The wing of our survey drone is held down by rubber bands hooked over two cross dowels that pass through a foam body. Left alone, the dowels would work their holes oval. Design the piece that spreads their load on each side of the body: two per aircraft, 6,000 a year.

Datum is the front dowel's axis where it leaves the body. The rear dowel is 208.7 mm behind it, measured along the body's flat side, and 4 mm lower. Both are 6 mm carbon tubes. They lie square to the aircraft, while the flat runs inward toward the tail at 4.7°.

The wing's underside is 18 mm above the datum, and the piece must stay below it. Each dowel pulls up with as much as 45 N. The piece is glued to the foam and sits outdoors.

This is a flat load spreader, so I cut it from 2 mm plywood on the laser. Plywood glues well to foam and needs no tool. Bare plywood swells and splits outdoors, though, so I chose birch plywood with waterproof glue, and two coats of varnish on the outer face, the edges and the holes; the face toward the foam stays bare for the glue. The same cut plate, turned over, serves both sides, but the varnish makes it left or right: of the 6,000 a year, 3,000 are varnished on one face and 3,000 on the other.

One strip joins both dowels. It is 226 mm long and up to 28 mm high, which gives about 6,000 mm² of glue. Two dowels at 45 N load that with only 0.015 MPa. In the wood, 45 N on 6 x 2 mm is 3.8 MPa, which is low.

The holes are 6.5 mm. The dowels cross the plate at 4.7°, which uses up 0.16 mm over its thickness, the varnish takes about 0.1 mm more, and the rest is play for assembly.

The top edge stops 1 mm below the wing, so the wing rests on the body and not on a wooden edge. The upper front corner is cut away on a slope, which still leaves about 5 mm of wood above the front hole. Corners are rounded to 4 mm.

The model, in build123d:

```python
"""Saddle doubler. In the lists, y runs aft from the aircraft's nose and z up from its skids.
The plate is drawn flat: x runs aft along the body's flat from the front dowel's axis, y is the height over the skids. The brief's datum lies at (0, 185).
Birch plywood with waterproof glue, varnished all over but for the face toward the foam: z = 0 on the aircraft's left side, z = 2 on its right."""

import math
from build123d import *

PLY = 3
DOUBLER_T = 2
SLOT_PLAY = 0.25
DOWEL = (6, 4)
FRONT_DOWEL, REAR_DOWEL = (278, 185, 64), (486, 181, 51)  # y, z, half length
DOUBLER_X = (48, 31)  # the pod's flats at the front and the rear dowel
DOUBLER = [(270, 179), (290, 174), (495, 174), (495, 202), (306, 202), (270, 191)]


def outline(points, radius=0):
    """A polygon on the XY plane, its corners rounded."""
    if sum(a[0] * b[1] - a[1] * b[0] for a, b in zip(points, [*points[1:], points[0]])) < 0:
        points = points[::-1]
    face = Face(Wire.make_polygon([Vector(*p) for p in points]))
    return face.fillet_2d(radius, face.vertices()) if radius else face


def plate(shape, holes=(), slots=(), windows=(), thick=PLY):
    """holes: (x, y, d); slots: (x, y, wide, high); windows: faces."""
    with BuildPart() as part:
        with BuildSketch():
            add(shape)
            for window in windows:
                add(window, mode=Mode.SUBTRACT)
            for x, y, wide, high in slots:
                with Locations((x, y)):
                    Rectangle(wide + SLOT_PLAY, high + SLOT_PLAY, mode=Mode.SUBTRACT)
            for x, y, d in holes:
                with Locations((x, y)):
                    Circle(d / 2, mode=Mode.SUBTRACT)
        extrude(amount=thick)
    return part.part


DOUBLER_ANGLE = math.atan2(DOUBLER_X[0] - DOUBLER_X[1], REAR_DOWEL[0] - FRONT_DOWEL[0])

along = lambda y: (y - FRONT_DOWEL[0]) / math.cos(DOUBLER_ANGLE)

result = plate(outline([(along(y), z) for y, z in DOUBLER], 4), [(along(y), z, DOWEL[0] + 0.5) for y, z, _ in (FRONT_DOWEL, REAR_DOWEL)], thick=DOUBLER_T)
```
